- Closes the back of a seven-outlet bank in a power strip, covers its live bars and guides the mains wires behind.
- Datum: centre of the lower outlet body, cover's front face; depths run backward; mm.
- Cover sheet 1.2 thick; case inside 50 wide, 42.5 deep.
- Outlet bodies end at depth 21.2. The lower is 49.2 wide, from y −51.8 to 51.8; the upper is 39.6 wide, up to 85.7. Screw pilots at (0, ±17.25) and (±11.3, 64.3).
- Three 0.8 bars end at depth 30, with 6.4 holes at (0, ±17.25). The live two have 3.2 holes at (0, 0), (0, ±34.5), (0, 62). Contact pads at x ±13 to ±19 and (±5, 77) need backing at depth 22.
- Push-ons, 9 wide, reach tabs at x ±7 from below y = −45.
- The earth bar's lug, x −2 to 8, runs out past the lower end at depth 21.2 to 22, onto an earth post 20 high on the cover at (3, −60).
- Wires at depth 37.5: six of 3.4 at x ±7.5, ±12.5, ±17.5; one of 4 at x 0.
- Loads: plugs push 50 N; locked cords pull 100 N.
- 60,000 a year.

The shell touches live bars, so it is moulded in PBT-GF30 V0. It is a tray 49 mm wide and 144.5 mm long with a 3 mm back, 0.5 mm clear of the case at each side.

Its end walls and upper sides reach forward to the cover's sheet as feet. Four screws draw the outlets back against these feet, which clamps the cover between them and takes the 100 N pull. The side walls are cut away where the wide outlet body fills the case.

Inside, two ribs and two pins back the live pads at depth 22. Four more pins, 2.6 mm thick, pass through the live bars to back the earth bar. A plug's live blades push at x ±14.5, between the pads' steps at ±11.8 and the ribs at ±17, so the ribs take half or more directly; the upper outlet's two pins stand likewise. The rest, at most some 8 N of each blade's 17 N, goes through the bars' steps and still ends in the shell: the neutral bar lies on its back wall, and the line bar's other pads rest on the ribs. It bends their 5 by 0.8 mm brass arms, 3.8 mm long, at about 60 MPa, which they bear. The lower outlets' earth blades push at x ±10.5, 2.5 mm out on the earth bar's 3 by 0.8 mm arms, and bend them at about 130 MPa, which half-hard brass bears. The 6 mm screw posts also keep the screws insulated from the bars.

A 26 mm gap at the lower end lets the push-ons in and the earth lug out. Two combs on the back grip the wires in slots 0.2 mm narrower than they are.

CAD program (FreeCAD, mm):

```python
"""Back shell. Covers the bars and backs their pads, clamps the bank in the cover with its feet, and holds the harness in two combs.

z runs forward from the cover's front face, so a depth of 30 is z = -30.
"""

import math

import FreeCAD as App
import Part
from FreeCAD import Vector

WIDTH = 56
SHEET = 1.2
DRAFT = 0.5
FIT = 0.3
ROW, C19_Y = 34.5, 70.5
ROWS = (-ROW, 0, ROW)
C13_GROOVE = (22, 29.4, 6)
C13_PINS = 14
C19_OFFSET = 8
LEAD_IN = 0.4
C13_WALL = 1.1
LATCH_DEPTH = 1.5
POST_H = 20  # earth post
BANK_BACK = -(SHEET + POST_H)
BLOCK_SCREWS = [(0, side * ROW / 2) for side in (-1, 1)]
C19_SCREWS = [(side * 11.3, C19_Y - 6.2) for side in (-1, 1)]
BANK_SCREWS = BLOCK_SCREWS + C19_SCREWS
BLOCK_WINDOW_H = C13_GROOVE[1] + 2 * (ROW + LATCH_DEPTH + C13_WALL + FIT)
BAR = 0.8
LEVEL = 4
NEUTRAL_Z = BANK_BACK - 2 * LEVEL  # its front face
SPINE_W = 16
C13_PAD_W = 5
C19_PAD_W = 6
TAB_L = 9
TAB_ROOT = -ROW - C13_PINS / 2 - C13_PAD_W / 2
RECEPTACLE_L, RECEPTACLE_IN = 20, 7.5
RECEPTACLE_Y = TAB_ROOT - TAB_L + RECEPTACLE_IN
SHELL_W, SHELL_WALL, SHELL_BOTTOM, SHELL_TOP = 49, 3, -55.5, 89
SHELL_Z = NEUTRAL_Z - BAR
SHELL_POST_D, SHELL_PIN_D, SHELL_GATE_W = 6, 2.6, 26
SHELL_RIB, SHELL_RIB_X = 2, 17
EARTH_PINS = [(0, y) for y in ROWS] + [(0, C19_Y - 8.5)]  # they reach through the other two bars
CORE_D, LINK_D, HARNESS_Y = 3.4, 4, 37.5  # mains cores of 2.5 mm2, the boards' link cable, and their depth in the case
LANES = (7.5, 12.5, 17.5)  # each phase has its line on one side of the link cable and its own neutral on the other
COMB_YS, COMB_W, COMB_T, COMB_H, COMB_GRIP = (78, -35), 43, 2, 7.5, 0.2


def rectangle(x, y, z, width, height, radius=0):
    """A wire centred on x, y, with rounded corners if there is a radius."""
    corners = [
        Vector(x + sx * (width / 2 - radius), y + sy * (height / 2 - radius), z)
        for sx, sy in ((1, 1), (-1, 1), (-1, -1), (1, -1))
    ]
    if not radius:
        return Part.makePolygon(corners + corners[:1])
    arcs = [Part.makeCircle(radius, corner, Vector(0, 0, 1), 90 * i, 90 * (i + 1)) for i, corner in enumerate(corners)]
    edges = []
    for i, arc in enumerate(arcs):
        edges += [Part.makeLine(arcs[i - 1].Vertexes[-1].Point, arc.Vertexes[0].Point), arc]
    return Part.Wire(edges)


def drafted(places, width, height, wide_z, narrow_z, radius=0):
    """Rectangular blocks from one level to another, narrowing by the draft."""
    inset = abs(narrow_z - wide_z) * math.tan(math.radians(DRAFT))
    blocks = []
    for x, y in places:
        wide = rectangle(x, y, wide_z, width, height, radius)
        narrow = rectangle(x, y, narrow_z, width - 2 * inset, height - 2 * inset, radius - inset if radius else 0)
        blocks.append(Part.makeLoft([wide, narrow], True, True))
    return blocks


def cones(places, d, wide_z, narrow_z, lead_in=0):
    """Round pins or holes from one level to another, narrowing by the draft."""
    length = abs(narrow_z - wide_z)
    tip_r = d / 2 - length * math.tan(math.radians(DRAFT))
    cone = Part.makeCone(d / 2, tip_r, length, Vector(0, 0, wide_z), Vector(0, 0, narrow_z - wide_z))
    if lead_in:
        tip = max(cone.Edges, key=lambda edge: edge.CenterOfMass.z)
        cone = cone.makeChamfer(lead_in, [tip])
    return [cone.translated(Vector(x, y, 0)) for x, y in places]


back, middle, height = SHELL_Z - SHELL_WALL, (SHELL_TOP + SHELL_BOTTOM) / 2, SHELL_TOP - SHELL_BOTTOM
pad_pins, pads = [(side * (SPINE_W - C19_PAD_W) / 2, C19_Y + C19_OFFSET / 2 + 2.5) for side in (-1, 1)], BANK_BACK - BAR

shell = drafted([(0, middle)], SHELL_W, height, back, -SHEET, 2.5)[0]
shell = shell.cut(drafted([(0, middle)], SHELL_W - 2 * SHELL_WALL + 0.5, height - 2 * SHELL_WALL + 0.5, -SHEET, SHELL_Z, 1))
shell = shell.cut(drafted([(0, 0)], WIDTH, BLOCK_WINDOW_H + 2 * FIT, -SHEET, BANK_BACK - 2 * FIT))
shell = shell.cut(drafted([(0, RECEPTACLE_Y + 1 - RECEPTACLE_L / 2)], SHELL_GATE_W, RECEPTACLE_L, -SHEET, back, 1.5))
shell = shell.fuse(drafted([(side * SHELL_RIB_X, middle) for side in (-1, 1)], SHELL_RIB, height - SHELL_WALL, SHELL_Z, pads))
shell = shell.fuse(cones(EARTH_PINS + pad_pins, SHELL_PIN_D, SHELL_Z, pads, LEAD_IN))
shell = shell.fuse(cones(BANK_SCREWS, SHELL_POST_D, SHELL_Z, BANK_BACK, LEAD_IN))
shell = shell.cut(cones(BANK_SCREWS, 3.4, BANK_BACK, back))
shell = shell.fuse(drafted([(0, y) for y in COMB_YS], COMB_W, COMB_T, back, back - COMB_H))

for lanes, d in ([side * x for x in LANES for side in (-1, 1)], CORE_D), ([0], LINK_D):
    places = [(x, y) for x in lanes for y in COMB_YS]
    shell = shell.cut(drafted(places, d - COMB_GRIP, 2 * COMB_T, back - COMB_H, d / 2 - HARNESS_Y))

result = shell.removeSplitter()
Part.show(result)
```
